An unmanned aircraft's pod hangs from the front of its wing on two dowels. This part holds one dowel inside the wing. There are two per aircraft, 200 a year.

Datum: the wing's leading edge on its chord plane, midway between two ribs whose facing sides are 32.0 mm apart. x runs aft, z up.

The dowel is 10 mm in diameter and 90 long. Its axis crosses x 0 at z 1 and rises 3.5° aft; it reaches from 28 ahead of the datum to 62 behind. The leading strip's back is at x 11.4. The insides of the skins are at z 13.3 and −9.7 there, and at z 32 and −14 at x 62. Leads cross the bay from x 74 aft.

At 3.8 g the pod pulls down on the dowel with 520 N at x −16. That load must reach both ribs. Everything is glued, and weight counts.

The load acts ahead of the part, so the dowel works as a lever and needs two supports well apart. I put a 12 mm wall in front and a 6 mm wall at the back, with centres 41.5 mm apart. The front one then takes 520 × (59 + 16) / 41.5 = 940 N. Over 12 × 10 mm that is 7.8 MPa, modest for PA12.

Between the walls a 14 mm sleeve carries on round the dowel. Cheeks of 3 mm lie against the ribs and give each a broad glue face. The rest is open above and below.

The outside follows the wing's curved section, and the bore is tilted 3.5°. Powder printing gives both without a fixture. The block is 31.8 mm wide, 0.1 mm a side for glue, and the bore is 10.1 mm. Printed holes can come out 0.2 mm tight, so the bore is reamed to that size before the dowel goes in.

The model, in build123d:

```python
"""Dowel block. Two walls hold the dowel, and hand its load to a saddle rib on each side."""

import math
from build123d import *

BOND = 0.1      # glue line
SKIN = 1                                # birch aircraft plywood with its grain at 45 degrees to the span, for torsion
NOSE_LAND = 0.026
ROOT_CHORD = 400
WING_THICK, WING_CAMBER = 0.13, 0.036   # of the chord
WEDGE = 0.7                             # aft of this share of the chord both faces are flat
HEAVY_RIB = 6
SADDLE_RIBS = (64, 102)
CHEEK = 3
DOWEL_Z, DOWEL_RISE, DOWEL_D, DOWEL_SPAN = 1, 3.5, 10, (-28, 62)
SLIDE = Pos(0, 0, DOWEL_Z) * Rot(0, -DOWEL_RISE, 0)   # the wing slides home along this x
DOWEL = SLIDE * Rot(0, 90, 0)


def foil(chord, thick, camber, u, side, out=0.0):
    """A point (x, z) of an aerofoil with a NACA four-digit nose, whose skin is SKIN thick: on the skin's inside, or out from it. u runs from 0 at the nose to 1 at the tail; side 1 is the upper face."""
    def on(v):
        f = v * v
        hump = lambda crest: 1 - (min(f, WEDGE) - crest) * (min(f, WEDGE) - crest + 2 * max(f - WEDGE, 0)) / ((WEDGE - crest) * (2 - WEDGE - crest))
        nose = 5 * (0.2969 * v - math.copysign(0.126 * f + 0.3516 * f ** 2 - 0.2843 * f ** 3 + 0.1036 * f ** 4, v))
        half = thick * (nose if f < 0.3 else hump(0.3) / 2)
        mean = camber * (1 - (f / 0.4 - 1) ** 2 if f < 0.4 else hump(0.4))
        return SKIN + (chord - SKIN) * f, (chord - SKIN) * (mean + side * half)
    (x, z), (xa, za), (xb, zb) = on(u), on(u - 1e-4), on(u + 1e-4)
    run = math.hypot(xb - xa, zb - za)
    return (x, side * out) if u >= 1 else (x - side * out * (zb - za) / run, z + side * out * (xb - xa) / run)


def foil_u(chord, x):
    return math.sqrt((x - SKIN) / (chord - SKIN))


def foil_edge(chord, thick, camber, side, out=0.0, first=0.0, last=1.0, place=Location()):
    """One face of the aerofoil as a spline in the XZ plane."""
    points = [foil(chord, thick, camber, first + (last - first) * k / 16, side, out) for k in range(17)]
    return place * Edge.make_spline([Vector(x, 0, z) for x, z in points], parameters=list(range(17)))


def foil_wire(chord, thick, camber, out=SKIN, first=0.0, last=1.0, place=Location()):
    """The closed aerofoil, cut square where it starts or ends short."""
    upper, lower = (foil_edge(chord, thick, camber, side, out, first, last, place) for side in (1, -1))
    return Wire([upper, Edge.make_line(upper @ 1, lower @ 1), lower, *([Edge.make_line(lower @ 0, upper @ 0)] if first else [])])


def centre_foil(y):
    """Leading edge, chord, thickness and camber of a panel at y."""
    return 0, ROOT_CHORD, WING_THICK, WING_CAMBER


def core_wire(panel, y, out=-BOND, start=None, end=None, place=Location()):
    """A panel's section at y from x = start to x = end."""
    lead, chord, thick, camber = panel(y)
    first, last = foil_u(chord, start - lead) if start else 0.0, foil_u(chord, end - lead) if end else 1.0
    return foil_wire(chord, thick, camber, out, first, last, place * Pos(lead, 0, 0))


def nose_end(panel, y):
    """The x of the leading strip's back."""
    lead, chord, *_ = panel(y)
    return lead + SKIN + (chord - SKIN) * NOSE_LAND


def block(x, y, z, place=Location()):
    """A box between two values of x, of y and of z."""
    return place * Solid.make_box(*(abs(b - a) for a, b in (x, y, z)), Plane((min(x), min(y), min(z))))


def peg(place, d, z0, z1):
    """A cylinder along the z of a place."""
    return place * Solid.make_cylinder(d / 2, abs(z1 - z0), Plane((0, 0, min(z0, z1))))


SADDLE_BAY = SADDLE_RIBS[1] - SADDLE_RIBS[0] - HEAVY_RIB - 2 * BOND


def filler(x0, x1, width):
    """A block that fills the centre wing between two stations."""
    return Solid.extrude(Face(core_wire(centre_foil, 0, start=x0, end=x1, place=Pos(0, -width / 2, 0))), (0, width, 0))


def between_cheeks(x, width, z=(-30, 60), place=Location()):
    """A pocket in a block, which leaves a cheek against each rib."""
    return block(x, (CHEEK - width / 2, width / 2 - CHEEK), z, place)


front, back = nose_end(centre_foil, 0) + BOND, DOWEL_SPAN[1]
with BuildPart() as piece:
    add(filler(front, back, SADDLE_BAY))
    add(between_cheeks((front + 12, back - 6), SADDLE_BAY), mode=Mode.SUBTRACT)
    add(peg(DOWEL, DOWEL_D + 4, front + 6, back - 3))
    add(peg(DOWEL, DOWEL_D + BOND, 0, back + 2), mode=Mode.SUBTRACT)

result = piece.part
```
